A drone's flight controller, 76 × 44 mm and 73 g, is taped onto this part, which keeps it away from engine vibration. Four silicone balls at (±56, ±56) mm from the hub's centre carry it; each has a 6 mm neck with a groove for 1.5 mm sheet. The part lies over a round hatch of 134 mm and must pull off by hand when someone needs to get through, with battery trays beginning at y = ±75 mm and a circuit board at x = 66 mm; 40 a year are enough.

The balls' grooves ask for 1.5 mm sheet, so the part is a flat laser cutting in 1.52 mm 6061-T6, tumbled so that no edge cuts the silicone, then anodised.

Its middle is an 80 × 48 mm pad, 2 mm larger all round than the controller, which gives the tape its full area. Two bars, 13 mm wide, cross at its centre and run out to the four balls, 158 mm apart on the diagonal. That spans the 134 mm hatch and leaves the corners between them open for cables.

At each end a 6 mm hole takes a ball's neck, with 3.5 mm of metal round it. The outline reaches 62.5 mm from the centre along x and y, short of trays and circuit board. No screw holds it: the necks pull out of their holes, and controller and plate come away together.

The model, in build123d:

```python
"""Autopilot plate. Bridges the deck's hatch, and pulls off its four dampers."""

from build123d import *

CORNERS = [(1, 1), (-1, -1), (1, -1), (-1, 1)]
THIN = 1.52
DAMPERS_AT = [(56 * a, 56 * b) for a, b in CORNERS]
DAMPER_NECK = 6
PILOT_PLATE = (80, 48)
PILOT_ARM_W = 13
CUT = Mode.SUBTRACT

with BuildPart() as plate:
    with BuildSketch():
        RectangleRounded(*PILOT_PLATE, 6)
        for x, y in DAMPERS_AT[::2]:
            SlotCenterPoint((0, 0), (x, y), PILOT_ARM_W)
        with Locations(*DAMPERS_AT):
            Circle(DAMPER_NECK / 2, mode=CUT)
    extrude(amount=THIN)

result = plate.part
```
